Besides closing a drone's battery case, this lid must lock the pack in the hull and let one finger release it. Hull centre is x 0, ground z 0, tail +x; millimetres.

- Case: ABS, rim at z 18.4, walls 1.05, 19.8 wide, from x −12 to a curved tail at x 28.8. The lid is welded on. Over 14.6 of width the case is cut down, 0.5 from x 15 and 1.3 from x 23.7, so the lid can move there. A bulkhead stands at x 18.9. The front wall has a notch 5.8 wide, open at the rim, for the battery's plug, which is 5.6 wide and ends 0.1 under the lid.
- Hull: the bay's mouth ends at z 19.75, in a tail wall 1.1 thick. Lips along the bay stand at z 19.85.
- Hull roof: a notch 10.8 wide from x 23.7, where the roof is about z 28. The finger works there.

The pack weighs about 10 g, and a fall of 1.5 m must not throw it out. 100,000 a year.

One moulding can be lid, spring and catch. Two slits, 0.7 wide, cut a leaf 14 wide out of the lid's rear, rooted at x 15. The lid is 1.15 thick, so its top stays 0.2 under the mouth.

Two barbs at the leaf's edges rise to z 20.35 and catch 0.6 behind the mouth's top edge. A 25° ramp lets them ride in, and square backs hold the pack in a fall. Pressing them clear strains the leaf by about 1.5 x 1.15 x 0.6 / 11² = 0.9 %, which ABS stands many times over.

A tab 10 wide rises from the leaf through the roof's notch and stands 0.3 proud, with an arrow for the way in. It is cored from below, which keeps its sides at 1.0 to 1.3. The hollow's end follows the roof, so the top is 1.0 thick, and 1.2 under the arrow. A flat end at z 25.9 would leave about 1.8 to 2.2 there, and 0.2 more under the arrow, and the top might sink.

Short ribs locate the lid in the case. A sharp ridge, 0.3 high, runs under it along the middle of the case's walls and melts in the ultrasonic weld.

The model, in CadQuery:

```python
"""Battery lid."""

import math
import cadquery as cq

SEAM = 17.0  # height of the joint between the hull's upper and lower shells
WALL = 1.1
THIN = 1.0
DRAFT = 0.6
PLAY = 0.1
LEAD_IN = 0.3
NOSE, NOSE_CORNER, CHEEK, CHEEK_ROUND = (-30.1, 0), (-29.9, 7.7), (-25.5, 13.0), (-22.4, 14.2)
FLANK_FRONT, FLANK_REAR, TAIL_ROUND, TAIL_CORNER, TAIL = (-19.0, 14.6), (16.0, 14.6), (22.2, 13.4), (27.0, 9.5), (28.8, 0)
HULL_TOP, FLANK_DRAFT = 34.5, 0.8
ROOF = [(-33, 24.7, 5.9, 24.4, 7.3, 23.2, 23.1), (-26, 27.9, 6.9, 27.2, 8.9, 25.2, 24.9), (-19, 30.5, 8.1, 29.5, 10.7, 26.4, 26.1),
        (-12, 32.1, 8.7, 31.2, 11.7, 27.6, 27.0), (-5, 32.7, 8.6, 32.1, 11.5, 28.7, 27.8), (2, 32.3, 8.3, 31.7, 10.9, 29.2, 28.2),
        (9, 31.3, 8.0, 30.7, 10.3, 28.7, 27.9), (16, 29.8, 7.7, 29.2, 9.8, 27.6, 27.0), (23, 28.3, 7.5, 27.6, 9.3, 26.1, 25.6),
        (30, 26.5, 7.2, 25.7, 9.0, 24.3, 23.8)]
RIDGE_STEP = 0.45
RIDGE_RUN = 0.35
BELLY, FLOOR = 8.3, 9.3
RELIEF = 0.2
NOTCH_X = 23.7
TAB_W = 10.0
TAB_GAP = 1.4
TAB_PROUD = 0.3
TAB_ROUND = 0.7
ARROW_L, ARROW_W = 2.0, 3.8
CELL_L = 29.0
CELL_T = 7.5
CELL_X = -10.6
PACK_W, PACK_FRONT, PACK_LOW, PACK_WALL, LID_T = 19.8, -12.0, FLOOR, 1.05, 1.15  # the room is 17.5 x 29.7 at its floor, for a pouch 0.5 over size
BULKHEAD_X = CELL_X + CELL_L + 0.5
PACK_RIM = PACK_LOW + THIN + CELL_T + 0.6  # with room for the pouch to swell
PACK_TOP = PACK_RIM + LID_T
DIRECTOR_H, DIRECTOR_W = 0.3, 0.4  # energy director for the lid's weld
BAY_TOP = PACK_TOP + 0.2
LATCH_ROOT, LATCH_W, LATCH_SLIT, LATCH_BARB_W, LATCH_CATCH, LATCH_RAMP = 15.0, 14.0, 0.7, 1.5, 0.6, 25
LATCH_PLAY = 0.3  # between the barbs' backs and the tail's wall, with the pack home
POWER_W = 5.6


def level(z, x=0.0):
    return cq.Workplane("XY", origin=(x, 0, z))


def plan(z, inset=0.0):
    """The hull's outline at height z, drawn in at the flanks, the nose and the tail."""
    def at(p, way=1):
        return (p[0] * (1 + inset / NOSE[0] if p[0] < 0 else 1 - inset / TAIL[0]), way * p[1] * (1 - inset / FLANK_REAR[1]))
    return (
        level(z)
        .moveTo(*at(NOSE_CORNER))
        .lineTo(*at(CHEEK))
        .threePointArc(at(CHEEK_ROUND), at(FLANK_FRONT))
        .lineTo(*at(FLANK_REAR))
        .threePointArc(at(TAIL_ROUND), at(TAIL_CORNER))
        .threePointArc(at(TAIL), at(TAIL_CORNER, -1))
        .threePointArc(at(TAIL_ROUND, -1), at(FLANK_REAR, -1))
        .lineTo(*at(FLANK_FRONT, -1))
        .threePointArc(at(CHEEK_ROUND, -1), at(CHEEK, -1))
        .lineTo(*at(NOSE_CORNER, -1))
        .threePointArc(at(NOSE), at(NOSE_CORNER))
        .close()
        .val()
    )


def flanks(wall=0.0):
    lean = math.tan(math.radians(FLANK_DRAFT))
    return cq.Workplane(obj=cq.Solid.makeLoft([plan(z, wall + (z - SEAM) * lean) for z in (SEAM, HULL_TOP)], True))


def roof():
    """All that lies under the ridged middle of the roof."""
    sections = []
    for x, crown, y_in, z_in, y_out, z_out, _ in ROOF:
        edge = (y_out + 2 * RIDGE_RUN, z_out - 2 * RIDGE_STEP)
        half = [(y_in + RIDGE_RUN, z_in - RIDGE_STEP), (y_out - RIDGE_RUN, z_out + RIDGE_STEP), edge, (edge[0], BELLY)]
        sections.append(
            cq.Workplane("YZ", origin=(x, 0, 0))
            .moveTo(-y_in, z_in)
            .threePointArc((0, crown), (y_in, z_in))
            .polyline(half + [(-y, z) for y, z in half[::-1]], includeCurrent=True)
            .close()
            .val()
        )
    return cq.Workplane(obj=cq.Solid.makeLoft(sections))


def pack_outline():
    """The pack from above; its rear wall follows the hull's tail."""
    half, corner, r = PACK_W / 2, TAIL_CORNER[0] - 0.1, 1.3
    return (
        level(PACK_RIM)
        .moveTo(corner, half)
        .lineTo(PACK_FRONT + r, half)
        .tangentArcPoint((-r, -r))
        .lineTo(PACK_FRONT, r - half)
        .tangentArcPoint((r, -r))
        .lineTo(corner, -half)
        .threePointArc((TAIL[0], 0), (corner, half))
        .close()
    )


def energy_director():
    """A sharp ridge under the lid along the middle of the case's rim, which the weld melts away."""
    y, x = (PACK_W - PACK_WALL) / 2, PACK_FRONT + PACK_WALL / 2
    profile = [(-DIRECTOR_W / 2, 0), (0, -DIRECTOR_H), (DIRECTOR_W / 2, 0)]
    side = (
        cq.Workplane("YZ", origin=(x + THIN, y, PACK_RIM))
        .polyline(profile).close()
        .extrude(TAIL_CORNER[0] - THIN - (x + THIN))
    )
    front = (
        cq.Workplane("XZ", origin=(x, y - THIN, PACK_RIM))
        .polyline(profile).close()
        .extrude(y - THIN - (POWER_W / 2 + 0.5))
    )
    return side.union(front).mirror("XZ", union=True)


def make_battery_lid():
    """Two slits make a leaf of its rear part. Pressing the tab down lowers the leaf's two square barbs under the top of the bay's mouth."""
    front, crest = NOTCH_X + TAB_GAP, BAY_TOP + LATCH_CATCH
    tab = (
        level(PACK_TOP, front - PLAY)
        .rect(TAIL[0], TAB_W + PLAY, centered=(False, True))
        .extrude(HULL_TOP - PACK_TOP, taper=DRAFT)
        .intersect(flanks(0.05))
        .intersect(roof().translate((0, 0, TAB_PROUD)))
        .faces(">Z").edges(">X").fillet(TAB_ROUND)
    )
    arrow = (  # the arrow that says which way the pack goes in
        level(PACK_TOP + 6, front + LEAD_IN)
        .polyline([(0, 0), (ARROW_L, -ARROW_W / 2), (ARROW_L, ARROW_W / 2)]).close()
        .extrude(4)
        .intersect(roof().translate((0, 0, TAB_PROUD + RELIEF)))
    )
    tab = tab.union(arrow)

    knee = TAIL_CORNER[0] - THIN
    barbs = (
        cq.Workplane("XZ", origin=(0, LATCH_W / 2, 0))
        .polyline([(knee - (crest - PACK_TOP) / math.tan(math.radians(LATCH_RAMP)), PACK_TOP), (TAIL[0], PACK_TOP), (TAIL[0], crest), (knee, crest)])
        .close()
        .extrude(LATCH_BARB_W)
        .mirror("XZ", union=True)
        .intersect(flanks(WALL + LATCH_PLAY))
    )

    slits = (
        level(PACK_RIM)
        .pushPoints([(LATCH_ROOT, way * (LATCH_W + LATCH_SLIT) / 2) for way in (1, -1)])
        .box(TAIL[0], LATCH_SLIT, LID_T, centered=(False, True, False))
        .edges("|Z").fillet(LATCH_SLIT / 2 - 0.05)
    )
    lid = (
        pack_outline()
        .extrude(LID_T)
        .cut(slits)
        .faces(">Z").edges("<X").chamfer(0.5)
        .union(tab)
        .union(barbs)
    )
    core = (  # the tab is cored from beneath, up to THIN below its top
        level(PACK_RIM, front + THIN)
        .rect(1.3, TAB_W - 2 * THIN, centered=(False, True))
        .extrude(HULL_TOP - PACK_RIM, taper=DRAFT)
        .intersect(roof().translate((0, 0, TAB_PROUD - THIN)))
    )
    inner = PACK_W / 2 - PACK_WALL - PLAY
    ribs = (  # locating ribs
        level(PACK_RIM)
        .moveTo(PACK_FRONT + PACK_WALL + PLAY, inner - 0.4 - 4)
        .rect(THIN, 4, centered=False)
        .moveTo(BULKHEAD_X + PACK_WALL + PLAY, LATCH_W / 2 + LATCH_SLIT)
        .rect(5, inner - LATCH_W / 2 - LATCH_SLIT, centered=False)
        .extrude(-1)
        .mirror("XZ", union=True)
    )
    return lid.cut(core).union(ribs).union(energy_director())


result = make_battery_lid()
```
